Underside of the removable left wing panel of a drone. Datum: chord plane z 0, x aft, y left from the aircraft's centreline.

- Spans from y 506.3, where the chord is 178 mm from x -80, straight to y 888, where it is 118 mm from x -28. Section: Clark Y, 13 %.
- Meets an upper skin at the leading edge. Inside, it is bonded to a backing strip, end pieces, ribs at y 580, 656 and 775, and a web 9 to 12 mm ahead of the aileron's hinge.
- An aileron 31 mm deep fills the rear edge over the full span. It hinges on a fabric tape stuck to the underside.
- A servo in a frame of 38.9 x 46.4 mm enters from below, 14.8 to 53.7 mm ahead of the hinge and from about y 683 to 730. The frame's flange is bonded to the skin's outside.
- Air load up to about 600 Pa; full sun.
- 120 a year.

A large, shallow, smooth surface calls for formed sheet. ASA holds up in sunlight, and a simple forming tool is in proportion to 120 pieces a year.

The wall is 0.8 mm. Ribs, strip and end pieces hold the section. Between them the skin carries the air load to the nearest rib. With the upper skin and the web it also forms the closed box that keeps the panel from twisting, so the air load alone must not set its wall. Straight lines join the root and tip sections, which keeps the tool easy to mill.

After forming, a router trims it. The rear edge stops 0.7 mm ahead of the hinge line, so the aileron can turn on its tape without rubbing. The servo opening is 40.1 x 47.6 mm, 0.6 mm larger all round than the frame, with 3.5 mm corners that a small cutter can make. At the leading edge the skin stands 0.09 mm short of the chord plane, as its half of the glue line.

CAD program (CadQuery, mm):

```python
"""Outer skin lower left. Here y runs to the right and z up, so the panel lies at negative y."""

import math
import cadquery as cq

RIM = 0.09  # half the bond line between two formed halves
ROUTER_R = 3.2  # corners of the servo's window before it is grown by 0.3
SKIN = 0.8
JOINT_Y = 506
TIP_Y = 888
PANEL_Y = JOINT_Y + 0.3
LEAD_X, LEAD_SWEEP = -148, 0.135
TRAIL_X, TRAIL_SWEEP = 108, -0.02
WING_FOIL = [(0, 0, 0), (0.5, 1.3, -1.2), (2, 2.85, -2.25), (5, 4.95, -2.9), (10, 7.05, -3.3), (16, 8.7, -3.35), (22, 9.6, -3.12), (30, 10.15, -2.8), (40, 10.2, -2.4), (50, 9.6, -2),
             (60, 8.5, -1.6), (70, 6.9, -1.2), (80, 4.9, -0.8), (90, 2.6, -0.4), (100, 0, 0)]
WING_FLANK = 0.04
TRAIL_LAND = 0.2  # half the room between the skins at the trailing edge
AILERON_CHORD = 31
HINGE_GAP = 0.7
SERVO_WINDOW = (-54, -14.5, -33.5, 13.5)


def spline(points):
    return cq.Edge.makeSpline([cq.Vector(*p) for p in points], parameters=list(range(len(points))))


def wing_edges(y):
    return LEAD_X + LEAD_SWEEP * abs(y), TRAIL_X + TRAIL_SWEEP * abs(y)


def wing_foil(y, depth=0.0):
    """Lower side of the section at y as points from nose to tail, depth under the outer face."""
    lead, trail = wing_edges(y)
    chord = trail - lead - 2 * SKIN
    line = [(lead + SKIN + u * chord / 100, low * chord / 100 - TRAIL_LAND * (u > 0)) for u, _, low in WING_FOIL]
    points = [(lead + depth, y, -RIM)]
    for before, (x, h), after in zip(line, line[1:], [*line[2:], line[-1]]):
        slope = math.atan2(after[1] - before[1], after[0] - before[0])
        points.append((x + (SKIN - depth) * math.sin(slope), y, h - (SKIN - depth) * math.cos(slope)))
    if depth < SKIN:
        points[-1] = (trail - depth, y, points[-1][2])
    return points


def skin_section(y):
    """The closed outline between the outer and the inner face at y."""
    outer, inner = wing_foil(y), wing_foil(y, SKIN)
    tail = [cq.Vector(*p) for p in (outer[-1], (outer[-1][0], y, -RIM), (inner[-1][0], y, -RIM), inner[-1])]
    return cq.Wire.assembleEdges([
        spline(outer),
        *(cq.Edge.makeLine(a, b) for a, b in zip(tail, tail[1:])),
        spline(inner[::-1]),
        cq.Edge.makeLine(cq.Vector(*inner[0]), cq.Vector(*outer[0])),
    ])


def hinge_frame(trail, y, chord, flank, sweep):
    """The frame of a control surface: on the underside, one flap chord ahead of the trailing edge."""
    along = cq.Vector(sweep, 1, 0).normalized()
    aft = cq.Vector(1, -sweep, flank).normalized()
    edge = cq.Vector(trail, y, -TRAIL_LAND - SKIN + SKIN * flank)
    return cq.Plane(edge - aft * chord, aft, aft.cross(along))


def aileron_frame(side):
    y = (PANEL_Y + TIP_Y) / 2
    return hinge_frame(wing_edges(y)[1], side * (y + AILERON_CHORD * abs(TRAIL_SWEEP)), AILERON_CHORD, WING_FLANK, side * TRAIL_SWEEP)


def level(frame, x=0.0):
    """The level plane through that point of a hinge's frame, with its y along the hinge."""
    return cq.Plane(frame.toWorldCoords((x, 0, 0)), frame.yDir.cross(cq.Vector(0, 0, 1)), cq.Vector(0, 0, 1))


side = -1
frame = aileron_frame(side)

blank = cq.Solid.makeLoft([skin_section(side * TIP_Y), skin_section(side * PANEL_Y)], True)

# all that lies aft of the hinge line
behind = cq.Workplane(level(frame, -HINGE_GAP)).box(200, 1400, 100, centered=(False, True, True))

# the servo's window
x0, x1, y0, y1 = SERVO_WINDOW
window = (
    cq.Workplane(level(frame))
    .center((x0 + x1) / 2, (y0 + y1) / 2)
    .rect(x1 - x0 + 2 * 0.3, y1 - y0 + 2 * 0.3)
    .extrude(12, both=True)
    .edges("|Z")
    .fillet(ROUTER_R + 0.3)
)

result = cq.Workplane(obj=blank).cut(behind).cut(window)
```
